Two AA cells lie side by side, head to tail, in the belly of a walking toy. At one end of their bay something must join the plus pole of one to the minus pole of the other. Heights are from the cells' axes, which are 14.8 mm apart.

- The bay's end has a slot 24.8 mm wide and 0.45 mm thick, entered from below, the door's side.
- The roof lies from 7.3 to 8.8 mm up. A way 3.4 x 1.1 mm leads through it, midway between the cells.
- A coil spring, 4.8 mm outside and of 0.5 mm wire, is soldered on at the minus pole and presses with about 7 N.
- Guide lips stand 1.3 mm in from the end wall. A reversed cell rests on them with its flat end and must not make contact; a plus cap stands out by at least 1 mm.
- It carries 0.4 A, and 1.1 A for a moment. It must stay put when the cells are changed.
- 100,000 a year.

The slot sets a thin plate, so I stamp it from 0.4 mm DC01 strip and plate it with nickel, which solders well and keeps the contact clean. It is 24.6 mm wide and 11 mm high, with rounded corners.

Before each cell a pip is pressed up by 0.4 mm. Plate and pip together reach 0.8 mm from the wall: a plus cap touches it, but a reversed cell stops on the lips at 1.3 mm, 0.5 mm short. The other pip, 3.4 mm at its foot, centres the spring, whose bore is 3.8 mm. So one tool shape serves both poles.

A tag 2.6 mm wide goes up through the roof. Once the plate is in, the tag is folded back by 45 degrees at the top of the roof and can't drop out again. This needs no screw or glue. The tag also has a 1.1 mm hole.

CAD program (build123d, mm):

```python
"""Cell bridge. Puts the two cells in series."""

import math
from build123d import *

THIN = 1.5
DRAFT = 1.0
PLAY = 0.1  # between each side edge of the plate and its slot
BAY_TOP = 27.3
CELL_X = 7.4
CELL_Z = 20
BAY_ROOF = BAY_TOP + THIN
PLATE_T, PLATE_W, PLATE_H, TAG_W, TAG_TOP = 0.4, 10, 11, 2.6, 31.5  # cell contacts
PLATE_CORNER, TAG_HOLE, TAG_HOLE_Y, TAG_FOLD, BRIDGE_W = 1, 1.1, TAG_TOP - CELL_Z - 1.2, 45, 2 * CELL_X + PLATE_W
PIP = (2.6, 0.4)  # the pip reaches a cell's plus cap, but not a cell that is the wrong way round
X, Y, Z = Vector(1, 0, 0), Vector(0, 1, 0), Vector(0, 0, 1)
UP = (Align.CENTER, Align.CENTER, Align.MIN)
ADD = Mode.ADD
CUT = Mode.SUBTRACT


def pegs(points, way, d, length, mode=ADD, draft=DRAFT):
    """Bosses, pins or holes: d across at each point, and wider by the draft along way."""
    with Locations(*(Plane(tuple(p), z_dir=way) for p in points)):
        if draft:
            Cone(d / 2, d / 2 + length * math.tan(math.radians(draft)), length, align=UP, mode=mode)
        else:
            Cylinder(d / 2, length, align=UP, mode=mode)


def contact_outline(width):
    """Corners (x, y, radius) of a flat contact with its tag; y points up from the cells' axes."""
    top, tip = BAY_TOP - CELL_Z, TAG_TOP - CELL_Z
    half = [(width / 2 - PLAY, top - PLATE_H, PLATE_CORNER), (width / 2 - PLAY, top, PLATE_CORNER), (TAG_W / 2, top, 0.25), (TAG_W / 2, tip, PLATE_CORNER / 2)]
    return [*half, *((-x, y, r) for x, y, r in reversed(half))]


def rounded(corners):
    """A sketch through corners (x, y, radius)."""
    with BuildSketch() as outline:
        Polygon(*(corner[:2] for corner in corners), align=None)
        for x, y, radius in corners:
            fillet(outline.vertices().sort_by_distance((x, y, 0))[0], radius)
    return outline.sketch


folded = True
width = BRIDGE_W
pips = [CELL_X, -CELL_X]
folded = folded

(pip_d, pip_h), fold, radius = PIP, BAY_ROOF - CELL_Z - 0.1, PLATE_T
bend = math.radians(TAG_FOLD) * (radius + PLATE_T / 2)
hinge_line = Axis((0, fold, -radius), -X)
with BuildPart() as plate:
    extrude(rounded(contact_outline(width)), amount=PLATE_T)
    for z, mode in ((PLATE_T, ADD), (0, CUT)):
        with Locations(*((x, 0, z) for x in pips)):
            Cone(pip_d / 2 + pip_h, pip_d / 2, pip_h, align=UP, mode=mode)
    pegs([(0, TAG_HOLE_Y, 0)], Z, TAG_HOLE, PLATE_T, CUT, draft=0)
    if folded:
        tag = plate.part.split(Plane((0, fold + bend, 0), z_dir=Y))
        split(bisect_by=Plane((0, fold, 0), z_dir=-Y))
        revolve(plate.faces().sort_by(Axis.Y)[-1], hinge_line, TAG_FOLD)
        add(tag.translate(-Y * bend).rotate(hinge_line, TAG_FOLD))

result = plate.part
```
